Two busbars in a panel board stand on insulators, and two cross bars, 397 apart, carry these. Design the cross bar.

Sideways places are from the centre line. The bar lies on two uprights, 25 wide and centred at ±99, each with two M5 studs 20 apart. The feet of the rail brackets, 40 wide, are clamped on top of it by the same studs. The insulators stand at ±18; they are 19 across flats, with an M5 thread in the foot.

A short circuit of 17 kA peak drives the busbars apart: 0.2 x 17² x 397 / 36 = 637 N each, shared by two cross bars. Each insulator is therefore pushed outward with 318 N, 27.5 above its foot, which is 8.8 N m.

Your room: 11 from the uprights' front face to the cabinet's back, and 173 between the uprights. Indoors; 2,000 a year.

The two insulators tilt in opposite directions, so the metal between them carries the full 8.8 N m. A flat 2 mm strip, 40 wide with a 5.5 mm hole, has a section modulus of 23 mm³ and would see 380 MPa, past the yield of S235. Two flanges 11 deep raise the modulus to about 119 mm³, and the stress falls to 74 MPa.

So the bar is 2 mm S235, laser cut, bent and powder coated, 218 long and 40 wide, as wide as the brackets' feet. The flanges point backward, where they stay 2 clear of the cabinet's back. They are 170 long, which leaves 1.5 to each upright. The insulators' screws go in from behind, and their heads lie between the flanges.

Four 5.5 mm holes fit the uprights' studs, and two more fit the insulators. A third, on the centre line, stays empty: it is only 18 from its neighbours, too close for another insulator of 19 between them.

CAD program (OpenSCAD, mm):

```openscad
// Cross bar.

$fn = 96;

UPRIGHT_X = 99;
DECK_THICK = 2;  // bears the insulators in a short circuit
DECK_BEND = 2;
DECK_FOLD = DECK_THICK + DECK_BEND;
DECK_WIDTH = 218;
DECK_FLANGE = 11;
DECK_FLANGE_LENGTH = 170;
CROSS_WIDTH = 40;
BRACKET_STUD_PITCH = 20;
BUS_X = 18;
CLEAR_5 = 5.5;
SIDES = [-1, 1];
eps = 0.01;

// A square flange with its bend. Its outside corner lies along x; +y points toward the sheet that carries it.
module flange(length, leg, thick, radius) {
    outside = radius + thick;
    rotate([90, 0, 90])
        linear_extrude(length, center = true) {
            intersection() {
                translate([outside, outside])
                    difference() {
                        circle(outside);
                        circle(radius);
                    }
                square(outside);
            }
            translate([0, outside])
                square([thick, leg - outside]);
            // runs into the sheet
            translate([outside, 0])
                square([eps, thick]);
        }
}

// A plate across the uprights, stiffened by two flanges that drop between them.
module deck(length, stud_pitch) {
    linear_extrude(DECK_THICK)
        difference() {
            square([DECK_WIDTH, length], center = true);
            for (y = SIDES * length / 2) {
                translate([0, y])
                    square([DECK_FLANGE_LENGTH, 2 * DECK_FOLD], center = true);
                // bend reliefs
                for (x = SIDES * (DECK_FLANGE_LENGTH + DECK_THICK) / 2)
                    translate([x, y])
                        square([DECK_THICK, 2 * DECK_FOLD + DECK_THICK], center = true);
            }
            for (x = SIDES * UPRIGHT_X, y = SIDES * stud_pitch / 2)
                translate([x, y])
                    circle(d = CLEAR_5);
        }
    for (a = [0, 180])
        rotate([0, 0, a])
            translate([0, -length / 2, DECK_THICK])
                mirror([0, 0, 1])
                    flange(DECK_FLANGE_LENGTH, DECK_FLANGE, DECK_THICK, DECK_BEND);
}

difference() {
    deck(CROSS_WIDTH, BRACKET_STUD_PITCH);
    // the middle hole stays empty
    for (i = [-1:1])
        translate([i * BUS_X, 0, -eps])
            cylinder(d = CLEAR_5, h = DECK_THICK + 2 * eps);
}
```
